A steering cylinder turns each front wheel of a tractor through a short rod with a bought ball joint at each end. Design the rod between the joints.

- The joints' eyes are 372 mm apart, centre to centre.
- Each joint has an M20 x 2.5 thread, right-handed and 26 mm deep, whose mouth lies 70 mm from its eye.
- A thin nut, 10 mm high, locks each joint.
- The wheel's toe must be adjustable. The joint acts on the wheel with a lever of 182 mm.
- Load: up to 36.2 kN, in pull and in push, if one wheel takes the cylinder's whole force at full lock, where the rod stands aslant.
- It sits inboard of the wheel, in mud and among stones.
- Twenty a year.

Push and pull are equal here, so I check the thinnest section and then buckling. The rod is turned from 42CrMo4, threaded at both ends and blackened.

A relief groove, 5 mm wide and 16.4 mm across, lets each thread run out cleanly before the shoulder. It is the weakest place: 36,200 / 211 = 172 N/mm², low for this steel.

A bar as thin as that groove over the full 372 mm would buckle at about 53 kN, which leaves little for a bent rod or a stone. The middle is therefore 28 mm thick over 196 mm, which makes it more than eight times as stiff.

Each threaded end is 41 mm long: 23 mm in the joint, 10 mm for the lock nut, 3 mm to adjust and the groove. Toe is set by taking one joint off its pin and turning it by half a turn. That moves it 1.25 mm and the wheel about 0.4°.

CAD program (build123d, mm):

```python
"""Front tie rod."""

import math
from build123d import *

KINGPIN_X = 555
ROD_Y = -190
ROD_EYE = 325
ARM_EYE = {"front": (142, 178), "rear": (-33, 195)}
ROD_END, JAM_NUT, TOE_SET = 70, 10, 3


def stepped(start, *lands):
    """Points (radius, z) of a stepped round; each land is (diameter, the z at which it ends)."""
    return [(d / 2, z) for (d, end), begin in zip(lands, (start, *(z for _, z in lands))) for z in (begin, end)]


def turned(outside, inside=None, edge=0.5):
    """A body of revolution about z, with its outer corners chamfered."""
    line = outside + (inside or [(0, outside[0][1]), (0, outside[-1][1])])[::-1]
    line = [p for p, q in zip(line, line[1:] + line[:1]) if p != q]
    broken = []
    for a, b, c in zip(line[-1:] + line, line, line[1:] + line[:1]):
        before, after = Vector(b) - Vector(a), Vector(c) - Vector(b)
        size = min(edge, 0.45 * before.length, 0.45 * after.length)
        square = b[0] and before.normalized().cross(after.normalized()).Z > 0.99
        broken += [Vector(b) - before.normalized() * size, Vector(b) + after.normalized() * size] if square else [Vector(b)]
    with BuildPart() as part:
        with BuildSketch(Plane.XZ):
            Polygon(*broken, align=None)
        revolve(axis=Axis.Z)
    return part.part


def sleeve(bore, d, start, end, edge=0.5):
    return turned(stepped(start, (d, end)), stepped(start, (bore, end)), edge)


def built_up(solids, hollows=()):
    with BuildPart() as part:
        add(list(solids))
        if hollows:
            add(list(hollows), mode=Mode.SUBTRACT)
    return part.part


RELIEF = 5
RELIEF_D = 16.4
TIE_NECK = RELIEF + TOE_SET + JAM_NUT  # the toe is set by half turns of a rod end, which a thin nut then locks
TIE_HALF, TIE_THREAD = {axle: round(math.hypot(KINGPIN_X + out - ROD_EYE, ahead + ROD_Y) / 2) - ROD_END - TIE_NECK for axle, (out, ahead) in ARM_EYE.items()}, TIE_NECK + 23


def relieved(blank, *starts):
    """With a relief groove at the root of each M20 thread."""
    return built_up([blank], [sleeve(RELIEF_D, 21, z, z + RELIEF, 0.25) for z in starts])


def tie_rod_blank(axle):
    half = TIE_HALF[axle]
    return turned(stepped(-half - TIE_THREAD, (20, -half), (28, half), (20, half + TIE_THREAD)), edge=1)


axle = "front"

result = relieved(tie_rod_blank(axle), -TIE_HALF[axle] - RELIEF, TIE_HALF[axle])
```
